Lower body of a window robot: carries its insides, gets splashed. 50,000 a year; one mould slide at most. Millimetres from body centre, z from the glass.
- Shell: seam z 36, where its skin, 1.1 thick, laps 2.5 up over a lip; ends R69.5 about (0,±75), waist ±63; screw bosses z 48 at (±38,±119), (−55,55), (55,−55).
- Sponge seals, 88/96 across, under z 19 about (0,±75); 2.8 kPa suction inside.
- Gear motors there, half a turn apart: boss 25, sealed by a foam ring 25.4/34 across on the floor, z 21; feet z 36.5 at (−26.6,−18.6), (57,18), (30.5,38) from (0,75); motor can 27.7 across, axis x 45.1, z 38.5, from y −5 to −47.6 from there.
- Fan cover: z 31.4, screws (±25,±40); gasket ring 39.8x91.8, 3.6 wide, underside z 30.
- Tank: feet z 28.5 at (−46.5,−22.5), (−46.5,49.5); may spill. Nozzle plate 46x12.3 in the −x wall, centre y 11, z 27.4.
- Main board: z 50.5, screws (24,51), (−38,68), (−24,101).
- Lamp board: z 27, screws (42,±10.5); lamps (52,0), (52,±10.5), receiver (42,0); cover film 19x29x0.5.
- Battery 50x20 at (0,120.3); connector 7.4x6.9 at (−14,−121), foot z 28.5.
- 4 mm rope at (0,−137).

So many neighbours at so many heights call for one moulded tray. I use ABS with a 2 mm floor and let posts rise to the higher ones. The six towers under the shell's bosses are hollow from below: a 6.4 mm bore takes the screw's head up to z 46, so a short screw reaches the shell and the tower's wall stays 1.6 mm.

A wall 1.8 mm thick closes the suction space under the fan cover. Two ports, within 41.5 mm of the disc axes, feed it from inside the seals. A lip just inside each sponge ring stops the suction from drawing it inward.

Ribs form a dam round the tank and lead a spill to two 5 mm drains. At 3 mm they would be too small: surface tension holds 4 x 0.072 / 0.003 = 96 Pa in such a hole, or 9.8 mm of water, and the dam brims 7 mm above the drain's mouth. A 5 mm hole lets go at 5.9 mm. The drain at y −19 clears the dam's foot by 0.3 mm. The rope runs down a tube and leaves by a notch in the end. It turns outward over the tube's lower rim, at z 28, where a sharp corner would chafe it, so the rim is rounded by 1 mm. Only its innermost part stays sharp: the notch's wall stands 0.7 mm behind it and leaves no room, and the rope pulls the other way. The connector sits in a pocket 0.08 mm tighter than itself. All this draws straight up or down except the nozzle plate's window, which takes the one slide.

The part in build123d (millimetres):

```python
"""Base."""

import functools
from math import asin, atan2, cos, pi, radians, sin, tan
from build123d import *

ENDS = (Rot(0, 0, 180), Rot(0, 0, 0))  # end A lies at -y, with the rope; end B at +y, with the battery
DISC_Y = 75
END_R = 69.5
WAIST_X = 63
WAIST_R = (DISC_Y**2 + WAIST_X**2 - END_R**2) / (2 * (END_R - WAIST_X))
WALL = 2
BASE_Z, SEAM_Z = 19, 36
FLOOR_Z = BASE_Z + WALL
BASE_LEAN, BASE_EDGE_R = 1.8, 2
LAP_H, LAP_SKIN, LAP_PLAY = 2.5, 1.1, 0.15
ROPE_Y = 137
ROPE_D = 6.5
NOTCH_W, NOTCH_Y, NOTCH_Z, ROPE_EDGE_R = 10.5, 133, 28, 0.6
ROPE_RIM_R = 1  # where the rope turns out of its tube
FILM = 0.5
PILOT = 2.3
CLEAR = 3.4
BOSS_D = 6
SMALL_PILOT = 1.75
SMALL_BOSS_D = 4.5
TOWERS = [(38, 119), (-38, 119), (-55, 55), (-38, -119), (38, -119), (55, -55)]
TOWER_Z, TOWER_BORE = 48, 6.4
CHAMBER_X, CHAMBER_Y, CHAMBER_R, CHAMBER_WALL, CHAMBER_Z = 19, 45, 6, 1.8, 30
GASKET_GAP = 1.4
COVER_Z = CHAMBER_Z + GASKET_GAP
FAN_POSTS = [(sx * 25, sy * 40) for sx in (-1, 1) for sy in (-1, 1)]
PORT_R, PORT_X, PORT_Y = 41.5, 15, 42.5
SPUR_M = 1
PINION_TEETH = 13
GEAR_TEETH = 49
WORM_M = 1
WHEEL_TEETH = 30
WORM_PITCH_D = 6
CLUSTER_ANGLE = 30
LEAD_ANGLE = asin(WORM_M / WORM_PITCH_D)  # 9.6 degrees, which is the wheel's helix too
WORM_LEAD = pi * WORM_M / cos(LEAD_ANGLE)
WHEEL_R = WHEEL_TEETH * WORM_LEAD / (2 * pi)
CENTRES = SPUR_M * (PINION_TEETH + GEAR_TEETH) / 2
CLUSTER = (CENTRES * cos(radians(CLUSTER_ANGLE)), CENTRES * sin(radians(CLUSTER_ANGLE)))
WORM_X = CLUSTER[0] + WHEEL_R + WORM_PITCH_D / 2
SPLIT_Z = 38.5  # gear case meets lid, level with the worm's axis
CASE_EARS = [(-26.6, -18.6), (57, 18), (30.5, 38)]
BEARING_BOSS_D = 25
MOTOR_D = 27.7
MOTOR_L = 42.6
MOTOR_BACK = 20.5
MOTOR_Y = CLUSTER[1] - MOTOR_BACK
SADDLE_Y, SADDLE_W, SADDLE_Z = MOTOR_Y - 30, 26, 30.5
SEAL_R = (44, 48)
TANK_Y = 11
TANK_SCREWS, TANK_EAR_Z = [(-46.5, -22.5), (-46.5, 49.5)], 28.5
DAM = [(-62.5, TANK_SCREWS[0][1]), (-39, TANK_SCREWS[0][1]), (-39, TANK_SCREWS[1][1]), TANK_SCREWS[1], TOWERS[2]]
DAM_Z, DRAIN_D, DRAINS = 26, 5, [(-55, -19), (-55, 46.5)]  # surface tension would hold the water in a 3 mm drain
NOZZLE_W = 46
NOZZLE_TOP = 33.5
BOARD_Z = 50.5
BOARD_POSTS, BOARD_REST = [(24, 51), (-38, 68), (-24, 101)], (12, 105.5)  # three screws and a rest
LAMP_PITCH = 10.5
LAMP_BOARD_T = 1.2
EYE_Y = -10
BOTTOM_LAMP_X = 52
BOTTOM_LAMP_Z = 27
LAMP_HOLE = 4
EYE_HOLE = 6
LAMP_WINDOW = (19, 29)
BATTERY = (50, 20, 30)
BATTERY_Y = 120.3
COUPLING = (-14, -121, 28.5)
COUPLING_SIZE = (7.4, 6.9, 16.9)
CRADLE_WALL, CRADLE_GRIP, CRADLE_FIT = 1.3, 3, 0.08
LAMPS = [(k * LAMP_PITCH, 0) for k in (-1, 0, 1)]
LAMP_SCREWS = [(k * LAMP_PITCH, EYE_Y) for k in (-1, 1)]
BOTTOM_LAMPS = Plane((BOTTOM_LAMP_X, 0, BOTTOM_LAMP_Z + LAMP_BOARD_T), (0, 1, 0), (0, 0, -1)).location
DRIVES = [end * Pos(0, DISC_Y) for end in ENDS]
MOTOR = Plane((WORM_X, MOTOR_Y, SPLIT_Z), (1, 0, 0), (0, 1, 0)).location


def outline(inset, z):
    """The waisted outline of the body, drawn in by inset."""
    lean = atan2(DISC_Y, WAIST_X + WAIST_R)
    r = END_R - inset
    x, y = r * cos(lean), DISC_Y - r * sin(lean)
    half = [((x, -y), (WAIST_X - inset, 0), (x, y)), ((x, y), (0, DISC_Y + r), (-x, y))]
    return Wire([Edge.make_three_point_arc(*[(s * u, s * v, z) for u, v in arc]) for s in (1, -1) for arc in half])


def waisted(rows):
    """A solid through outlines, a row being (inset, z)."""
    return Solid.make_loft([outline(*row) for row in rows], ruled=True)


def turned(points, x=0, y=0):
    """A solid of revolution about z through (radius, z) points."""
    with BuildPart() as body:
        with BuildSketch(Plane.XZ):
            with BuildLine():
                Polyline(*points, close=True)
            make_face()
        revolve(axis=Axis.Z)
    return Pos(x, y) * body.part


def pin(d, z0, z1, x=0, y=0, lean=0.6):
    """A boss or a core pin: d across at its tip z1, and wider by the draft towards its root z0."""
    return turned([(0, z0), (d / 2 + abs(z1 - z0) * tan(radians(lean)), z0), (d / 2, z1), (0, z1)], x, y)


def drafted(sketch, z0, z1, angle=1):
    """The sketch laid at z0 and drawn to z1, narrowing by the angle of draft."""
    way = (0, 0, 1 if z1 > z0 else -1)
    with BuildPart() as body:
        extrude(Pos(0, 0, z0) * sketch, abs(z1 - z0), dir=way)
        if angle:
            draft(body.faces().filter_by(lambda f: abs(f.normal_at().Z) < 0.5), Plane((0, 0, z0), z_dir=way), angle)
    return body.part


def block(x0, x1, y0, y1, z0, z1):
    return Pos(min(x0, x1), min(y0, y1), min(z0, z1)) * Solid.make_box(abs(x1 - x0), abs(y1 - y0), abs(z1 - z0))


def rounded(x0, x1, y0, y1, r=0):
    """A rectangle as a sketch, with corners of radius r."""
    with BuildSketch() as plan:
        with Locations(((x0 + x1) / 2, (y0 + y1) / 2)):
            RectangleRounded(abs(x1 - x0), abs(y1 - y0), r) if r else Rectangle(abs(x1 - x0), abs(y1 - y0))
    return plan.sketch


def disc(r, x=0, y=0):
    with BuildSketch() as plan:
        with Locations((x, y)):
            Circle(r)
    return plan.sketch


def strap(a, b, width):
    """A sketch with round ends about the points a and b."""
    with BuildSketch() as plan:
        SlotCenterPoint(((a[0] + b[0]) / 2, (a[1] + b[1]) / 2), b, width)
    return plan.sketch


def tube(d, bore, z0, z1, x=0, y=0):
    return turned([(bore / 2, z0), (d / 2, z0), (d / 2, z1), (bore / 2, z1)], x, y)


def rod(d, z0, z1, x=0, y=0):
    return tube(d, 0, z0, z1, x, y)


def pilot(d, mouth, bottom, x=0, y=0):
    """A hole for a tapping screw or a pin, with a lead-in; a deep one has draft, and is d across 4 mm down."""
    lead, depth = 0.4 if bottom > mouth else -0.4, abs(bottom - mouth)
    r = lambda down: d / 2 + (4 - down) * tan(radians(0.55 if depth > 8 else 0))
    return turned([(0, mouth), (d / 2 + 0.3, mouth), (r(0.4), mouth + lead), (r(depth), bottom), (0, bottom)], x, y)


def along_x(solid):
    """A solid drawn along z from a (y, z) outline, turned to lie along x."""
    return Plane.YZ.location * solid


def spot(place, x=0, y=0, z=0):
    return tuple((place * Pos(x, y, z)).position)


def rope_way(width):
    """The U round the rope hole, open towards the end of the body."""
    return strap((0, -ROPE_Y), (0, -ROPE_Y - 16), width)


def rope_rim():
    """What rounds the lower rim of the rope hole, except next to the notch's inner wall."""
    r = ROPE_RIM_R
    x, z = ROPE_D / 2 + 0.06 + r, NOTCH_Z - 0.02 + r  # the arc's centre, set so that the arc just cuts through hole and ceiling
    with BuildPart() as rim:
        with BuildSketch(Plane.XZ):
            with BuildLine():
                ThreePointArc((x - r, z), (x - r * cos(pi / 4), z - r * sin(pi / 4)), (x, z - r))
                Polyline((x, z - r), (x, NOTCH_Z - 0.5), (0, NOTCH_Z - 0.5), (0, z), (x - r, z))
            make_face()
        revolve(axis=Axis.Z)
    return (Pos(0, -ROPE_Y) * rim.part) & block(-6, 6, -ROPE_Y - 6, -NOTCH_Y - 2, NOTCH_Z - 1, SEAM_Z)


def film(sketch, thickness=FILM):
    with BuildPart() as sheet:
        extrude(sketch, thickness, dir=(0, 0, 1))
    return sheet.part


def lamp_window_outline(grow=0):
    x, y = (size / 2 + grow for size in LAMP_WINDOW)
    return rounded(-x, x, -y, y, 3 + grow)


def chamber_outline(grow=0):
    return rounded(-CHAMBER_X - grow, CHAMBER_X + grow, -CHAMBER_Y - grow, CHAMBER_Y + grow, CHAMBER_R + grow)


def nozzle_window(grow=0):
    return rounded(TANK_Y - NOZZLE_W / 2 - grow, TANK_Y + NOZZLE_W / 2 + grow, FLOOR_Z + 0.2 - grow, NOZZLE_TOP + grow, 1.5 + grow)


def base_inside():
    return [(BASE_LEAN + WALL - 0.2, FLOOR_Z), (2.35, SEAM_Z), (2.3, SEAM_Z + LAP_H)]


def rib(a, b, top, thickness=1.2):
    return drafted(strap(a, b, thickness), top, FLOOR_Z - 0.5, -0.6)


def cradle():
    """A pocket that grips the harness socket upright, with a ledge to stop on and a gap for its leads."""
    ledge, top = COUPLING[2], COUPLING[2] + CRADLE_GRIP + 0.6
    with BuildPart() as pocket:
        add(drafted(coupling_outline(CRADLE_WALL), top, FLOOR_Z - 0.5, -0.6))
        add(drafted(coupling_outline(-CRADLE_FIT / 2), ledge, top, 0), mode=Mode.SUBTRACT)
        add(drafted(coupling_outline(-CRADLE_FIT / 2), top - 0.6, top, -30), mode=Mode.SUBTRACT)
        add(drafted(coupling_outline(-0.7), top, FLOOR_Z - 0.5, 0.6), mode=Mode.SUBTRACT)
        add(drafted(rounded(-2.6, 2.6, 0, COUPLING_SIZE[1]), top, FLOOR_Z - 0.5, 0.6), mode=Mode.SUBTRACT)
    return pocket.part


@functools.cache
def base_face():
    """The base seen from below: the tray as one solid, with the hollows that open downward."""
    with BuildPart() as face:
        add(waisted([(BASE_LEAN, BASE_Z), (0, SEAM_Z)]))
        fillet(face.edges().group_by(Axis.Z)[0], BASE_EDGE_R)
        for place, end in zip(DRIVES, ENDS):
            add(place * turned([(SEAL_R[0] - 1.8, BASE_Z), (SEAL_R[0] - 1.7, BASE_Z - 1.6), (SEAL_R[0] - 0.4, BASE_Z - 1.6), (SEAL_R[0] - 0.3, BASE_Z)]))
            add(place * rod(BEARING_BOSS_D + 0.2, BASE_Z - 1, FLOOR_Z + 0.5), mode=Mode.SUBTRACT)
            with BuildSketch(mode=Mode.PRIVATE) as port:
                add(disc(PORT_R, 0, DISC_Y))
                add(rounded(-PORT_X, PORT_X, 0, PORT_Y), mode=Mode.INTERSECT)
                fillet(port.vertices(), 2)
            add(end * drafted(port.sketch, BASE_Z, FLOOR_Z + 0.5, 0), mode=Mode.SUBTRACT)
            add(end * drafted(rounded(-NOTCH_W / 2, NOTCH_W / 2, NOTCH_Y, 160, 1), NOTCH_Z, BASE_Z - 1, -1), mode=Mode.SUBTRACT)
            fillet(face.edges(Select.NEW), ROPE_EDGE_R)
        add(pin(ROPE_D, NOTCH_Z - 1, SEAM_Z, 0, -ROPE_Y, 0.6), mode=Mode.SUBTRACT)
        add(rope_rim(), mode=Mode.SUBTRACT)
        for x, y in DRAINS:
            add(rod(DRAIN_D, BASE_Z, FLOOR_Z + 0.5, x, y), mode=Mode.SUBTRACT)
        add(Pos(BOTTOM_LAMP_X + EYE_Y / 2, 0, BASE_Z) * film(lamp_window_outline(0.15)), mode=Mode.SUBTRACT)
        for (x, y), d in [*[(lamp, LAMP_HOLE) for lamp in LAMPS], ((0, EYE_Y), EYE_HOLE)]:
            add(rod(d, BASE_Z, FLOOR_Z + 0.5, *spot(BOTTOM_LAMPS, x, y)[:2]), mode=Mode.SUBTRACT)
    return face.part


@functools.cache
def base_cores():
    """The pins that hollow the towers and board posts from below."""
    return [*[pin(TOWER_BORE, BASE_Z - 1, TOWER_Z - WALL, x, y, 0.6) + rod(CLEAR, TOWER_Z - WALL, TOWER_Z, x, y) for x, y in TOWERS],
            *[pin(3.6, BASE_Z - 1, BOARD_Z - 10.5, x, y, 0.6) for x, y in BOARD_POSTS]]


@functools.cache
def base_fittings():
    """What stands up from the floor: chamber, posts, towers, ribs, and the humps over the rope notches."""
    with BuildPart() as fittings:
        add(drafted(chamber_outline(), CHAMBER_Z, FLOOR_Z - 0.5, -0.6))
        add(drafted(chamber_outline(-CHAMBER_WALL), CHAMBER_Z, FLOOR_Z - 0.5, 0.6), mode=Mode.SUBTRACT)
        posts = [*[(x, y, COVER_Z) for x, y in FAN_POSTS], *[(x, y, TANK_EAR_Z) for x, y in TANK_SCREWS],
                 *[spot(place, x, y, SPLIT_Z - WALL) for place in DRIVES for x, y in CASE_EARS]]
        for x, y in FAN_POSTS:
            add(rib((x, y), (x * (CHAMBER_X - 1) / abs(x), y - 3 * y / abs(y)), CHAMBER_Z - 3))
        # a dam round the tank leads spilt water to the two drains
        for a, b in zip(DAM, DAM[1:]):
            add(rib(a, b, DAM_Z))
        for place, end in zip(DRIVES, ENDS):
            add(rib(spot(place, *CASE_EARS[2])[:2], spot(end, *TOWERS[0])[:2], SEAM_Z - 2))
        for x, y, top in posts:
            add(pin(BOSS_D, FLOOR_Z - 0.5, top, x, y))
        for x, y in BOARD_POSTS:
            add(pin(BOSS_D + 0.2, FLOOR_Z - 0.5, BOARD_Z, x, y, 0.6))
            add(pilot(PILOT, BOARD_Z, BOARD_Z - 9, x, y), mode=Mode.SUBTRACT)
        add(pin(2.8, FLOOR_Z - 0.5, BOARD_Z, *BOARD_REST))
        for x, y in TOWERS:
            add(pin(TOWER_BORE + 3.2, FLOOR_Z - 0.5, TOWER_Z, x, y, 0.6))
            out = Vector(x, y - DISC_Y * y / abs(y)).normalized() * 9
            add(rib((x, y), (x + out.X, y + out.Y), SEAM_Z - 3))
        for x, y in LAMP_SCREWS:
            at = spot(BOTTOM_LAMPS, x, y)[:2]
            add(pin(SMALL_BOSS_D, FLOOR_Z - 0.5, BOTTOM_LAMP_Z, *at))
            add(pilot(SMALL_PILOT, BOTTOM_LAMP_Z, FLOOR_Z, *at), mode=Mode.SUBTRACT)
        for x, y, top in posts:
            add(pilot(PILOT, top, FLOOR_Z - 0.5, x, y), mode=Mode.SUBTRACT)
        # battery pocket: the hump at end B is its fourth side
        x, y = BATTERY[0] / 2 + 1.1, BATTERY_Y - BATTERY[1] / 2 - 1.1
        for side in (-1, 1):
            add(rib((side * x, BATTERY_Y - 5), (side * x, BATTERY_Y + 5), FLOOR_Z + 8))
        add(rib((-16, y), (16, y), FLOOR_Z + 8))
        add(Pos(*COUPLING[:2]) * cradle())
        # floor ribs, on the side of each drive that the motor leaves free
        for place in DRIVES:
            for angle in (155, 180):
                add(place * Rot(0, 0, angle) * rib((31, 0), (END_R - 3, 0), FLOOR_Z + 5))
            # a saddle catches the motor's tail in a knock
            saddle = rib((WORM_X - SADDLE_W / 2, SADDLE_Y), (WORM_X + SADDLE_W / 2, SADDLE_Y), SADDLE_Z)
            add(place * (saddle - MOTOR * rod(MOTOR_D + 0.6, 0, -MOTOR_L)))
        for end in ENDS:
            add(end * drafted(rounded(-NOTCH_W / 2 - WALL, NOTCH_W / 2 + WALL, NOTCH_Y - WALL, 160, 2), NOTCH_Z + WALL, FLOOR_Z - 0.5, -1))
        add(drafted(rope_way(ROPE_D + 3), SEAM_Z, NOTCH_Z + 1, -1))
    return fittings.part


@functools.cache
def base_room():
    with BuildPart() as room:
        add(waisted([*base_inside(), (2.2, TOWER_Z + 6)]))
        add(base_fittings(), mode=Mode.SUBTRACT)
    return room.part


@functools.cache
def base_top():
    """What rises above the seam: the lip, broken at the rope tube, and the tops of posts and towers."""
    with BuildPart() as top:
        add(waisted([(LAP_SKIN + LAP_PLAY, SEAM_Z), (LAP_SKIN + LAP_PLAY + 0.1, SEAM_Z + LAP_H - 0.2)]))
        add(waisted(base_inside()), mode=Mode.SUBTRACT)
        add(drafted(rope_way(ROPE_D + 3.6), SEAM_Z, SEAM_Z + 4, -3), mode=Mode.SUBTRACT)
        add(base_fittings() & block(-70, 70, -130, 130, SEAM_Z, 60))
    return top.part


def gate_relief():
    # room in the ledge for what is left of the shell's gate
    return drafted(rounded(END_R - LAP_SKIN - 0.1, END_R + 3, DISC_Y - 3.5, DISC_Y + 3.5), SEAM_Z, SEAM_Z - 0.5, 10)


def nozzle_slide():
    return along_x(drafted(nozzle_window(0.15), -WAIST_X + 4.2, -110, -0.6))


def coupling_outline(grow=0):
    x, y = (size / 2 + grow for size in COUPLING_SIZE[:2])
    return rounded(-x, x, -y, y, max(grow, 0))


with BuildPart() as base:
    add(base_face())
    add(base_room(), mode=Mode.SUBTRACT)
    add(base_top())
    add(base_cores(), mode=Mode.SUBTRACT)
    add([nozzle_slide(), gate_relief()], mode=Mode.SUBTRACT)

result = base.part
```
